- Holds a robot joint's two encoder read heads, and cools its drive board.
- Datum: the brake's rear face; z points rearward.
- Motor cup: a Ø59.97 spigot from z = −20 to −14. Three M3 threads on Ø50, at 0°, 120° and 240°, take screws through the brake (Ø56, 14 long).
- Motor's code ring: Ø44, z = 0.5 to 4.5, read on its rear face at radius 18.5.
- Output's code ring: Ø30, z = 10.5 to 13.5, read at its rim; its bearing, 15 x 21 x 4, lies ahead of it. Heads take two M2 screws each, 13 apart. The motor's has a Ø5.8 nose, 5 long; the output's is 8 wide.
- Drive board: underside at z = 19, four M3 posts on Ø54 at 45°. Its hot parts lie at x < −16.5.
- Leads pass rearward: motor plug, 11.9 x 5.2, at x = −29.5; brake lead at radius 26, 24°.
- Motor plug's holder: 16.4 wide, from the rim in to x = −24.65, z = 0 to 9.85. Brake and plate keep it in place against the push and pull of the board's socket, which has the plug's outline and hangs 9.5 below the board.
- The assembled unit must pass a Ø67 bore.
- 1,200 a year.

Both heads need gaps of about half a millimetre, so the plate must be true to the motor and conduct heat. I turn a cup from 6061-T6 bar, Ø66 to pass the Ø67 bore, then mill its top.

A skirt of Ø60 bore centres it on the spigot and also leads heat into the motor cup. It ends 0.5 mm short of the spigot's foot, so the 10 mm floor seats on the brake. The brake's own three screws hold both.

From the front a 5 mm recess takes the motor's code ring with a 0.5 mm gap, and its head looks through a Ø6.5 window. The output ring's bearing is pressed into the same floor.

Under the board's hot parts a step stands 8.2 mm above the floor. It leaves 0.8 mm, which a 1 mm silicone pad fills. An open notch through skirt and floor lets the finished motor plug in from the side. In the step it narrows to 13.1 mm, which keeps the plug's holder down and clears the board's socket. The brake's lead has a notch in the floor alone, so it is threaded plug first from inside the skirt before the plate goes on.

CAD program (FreeCAD, mm):

```python
"""Small encoder plate. z = 0 is the front face of the joint's housing; the brake's rear face lies at z = 87."""

import math

import FreeCAD as App
import Part
from FreeCAD import Vector

LEAD = 0.5
RACE_FIT = 0.01  # interference of a bearing ring (k5, M6), a wave generator or a dowel (m6)
CLEAR = {2: 2.4, 2.5: 2.7, 3: 3.4, 4: 4.5, 5: 5.5, 6: 6.6, 8: 9}
HEAD = {2: 3.8, 2.5: 4.5, 3: 5.5, 4: 7, 5: 8.5, 6: 10}  # ISO 4762
BEARING_W, SEAL_W, SPRING_H, FLANGE_RIM, FLANGE_LIP, CARRIER_LIP = 7, 4, 1, 5, 1, 2
CARRIER_SPIGOT = 6
PLATE_T, RING_ROOM, BRAKE_SCREW_SINK, BRAKE_LEAD_ANGLE = 10, 5, 3, 24  # encoder plate
BRAKE_NOTCH, BRAKE_NOTCH_R, BRAKE_NOTCH_LAP = 8, 3.2, 4.5  # open notch over the brake's edge for its lead and plug
HEAT_STEP_X = -16.5
HEAT_PAD_GAP = 0.8
RING_BALL_D = 21
RING_BALL_W = 4
MOTOR_RING_D = 44
RING_D = 30
AIR_GAP = 0.5
HEAD_SIZE = 8
HEAD_PITCH = 13
HEAD_ANGLES = (90, 270)
TRACK_W, TRACK_RIM, HEAD_WINDOW = 6, 0.5, 6.5  # the motor ring's face track, and the hole over it
TRACK_R = MOTOR_RING_D / 2 - TRACK_RIM - TRACK_W / 2
HEAD_RADII = (TRACK_R, RING_D / 2 + AIR_GAP + HEAD_SIZE / 2)  # the motor's head over its track, the output's beside its rim
BOARD_POST = 9
MOTOR_PLUG = (11.9, 5.2)
SOCKET_ROOM = 0.6
HOLDER_ROOM = 2.4

# Small joint module. z runs from the housing's front face to the cover, x toward the neck.
d = 88  # housing at its front face; band
gear_end = 30
pilot_d = 67  # carrier in the housing
stack = 13
end_turns = 5
brake_d = 56
brake_w = 14
brake_pcd = 50
plate_bore = 60
ring_room_d = 45
post_pcd = 54
lead_r = 29.5  # the motor's three cores, which pass outside the brake

spring = gear_end + SEAL_W + FLANGE_LIP
front_ball = spring + SPRING_H
stator = max(gear_end + FLANGE_RIM + 2 + end_turns, front_ball + BEARING_W + 1)
stator_end = stator + stack
rear_ball = stator_end + end_turns + 2
brake = rear_ball + BEARING_W + CARRIER_LIP
plate = brake + brake_w
deck = plate + PLATE_T
plate_d = pilot_d - 1
board = deck + BOARD_POST


def angles(count, start=None):
    """Evenly spaced angles; without a start they straddle 0."""
    return [(180 / count if start is None else start) + 360 * k / count for k in range(count)]


def polar(r, angle):
    return r * math.cos(math.radians(angle)), r * math.sin(math.radians(angle))


def bolt_circle(pcd, count, start=None):
    return [polar(pcd / 2, a) for a in angles(count, start)]


def stepped(start, rows, side=1, lead=LEAD):
    """(r, z) along a shaft (side 1) or bore (side -1) from rows of (diameter, end); proud corners are chamfered."""
    points = []
    for k, (d, end) in enumerate(rows):
        a = min(lead, side * (d - rows[k - 1][0]) / 4) if k else lead
        b = min(lead, side * (d - rows[k + 1][0]) / 4) if k + 1 < len(rows) else lead
        points += [(d / 2 - side * a, start), (d / 2, start + a)] if a > 0 else [(d / 2, start)]
        points += [(d / 2, end - b), (d / 2 - side * b, end)] if b > 0 else [(d / 2, end)]
        start = end
    return points


def turned(outside, inside):
    """Revolves the section between two profiles of (r, z) about z."""
    points = [Vector(r, 0, z) for r, z in outside + inside[::-1]]
    section = Part.Face(Part.makePolygon(points + points[:1]))
    return section.revolve(Vector(0, 0, 0), Vector(0, 0, 1), 360)


def drill(places, d, depth):
    """Holes that go down from the deck at each place."""
    return [Part.makeCylinder(d / 2, depth, Vector(x, y, deck - depth)) for x, y in places]


def notch(size, z0, z1, angle=180):
    """A slot of (inner radius, width, corner) that runs out through a module's edge."""
    r, width, corner = size
    length = plate_d / 2 + 1 - r
    slot = Part.makeBox(length, width, z1 - z0, Vector(r, -width / 2, z0))
    inner = [e for e in slot.Edges if e.BoundBox.ZLength > (z1 - z0) / 2 and e.CenterOfMass.x < r + length / 2]
    return slot.makeFillet(corner, inner).rotated(Vector(0, 0, 0), Vector(0, 0, 1), angle)


def plug_notch(room):
    """The size of a notch that leaves so much room round the motor plug's outline."""
    corner = MOTOR_PLUG[1] / 2 + room
    return lead_r - corner, MOTOR_PLUG[0] + 2 * room, corner


brake_notch = (brake_d / 2 - BRAKE_NOTCH_LAP, BRAKE_NOTCH, BRAKE_NOTCH_R)
brake_holes = bolt_circle(brake_pcd, 3, 0)
post_holes = bolt_circle(post_pcd, 4)

HEAD_HOLES = [(x, y) for x in (-HEAD_PITCH / 2, HEAD_PITCH / 2) for y in (HEAD_RADII[0], -HEAD_RADII[1])]

start, top, ball = brake - CARRIER_SPIGOT + 0.5, board - HEAT_PAD_GAP, plate + RING_ROOM
inside = [(plate_bore, plate), (ring_room_d, ball), (RING_BALL_D - RACE_FIT, ball + RING_BALL_W), (RING_BALL_D - 2, top)]
part = turned(stepped(start, [(plate_d, top)]), stepped(start, inside, -1, 0.3))

# Half the width of the step, which lies between two posts.
heat_step_side = post_holes[0][1] - 4.5
heat_step = Part.makeBox(d, 2 * heat_step_side, BOARD_POST, Vector(HEAT_STEP_X - d, -heat_step_side, deck))
part = part.cut(Part.makeCylinder(d / 2, BOARD_POST, Vector(0, 0, deck)).cut(heat_step))

part = part.cut(notch(plug_notch(HOLDER_ROOM), brake - CARRIER_SPIGOT, deck))
part = part.cut(notch(plug_notch(SOCKET_ROOM), deck, board))
part = part.cut(notch(brake_notch, plate - LEAD, deck, BRAKE_LEAD_ANGLE))

part = part.cut(drill(brake_holes, CLEAR[3], PLATE_T))
part = part.cut(drill(brake_holes, HEAD[3] + 0.5, BRAKE_SCREW_SINK))
part = part.cut(drill(post_holes, 3, PLATE_T))
part = part.cut(drill(HEAD_HOLES, 2, PLATE_T - RING_ROOM))
part = part.cut(drill([polar(TRACK_R, HEAD_ANGLES[0])], HEAD_WINDOW, PLATE_T))

result = part.removeSplitter()
Part.show(result)
```
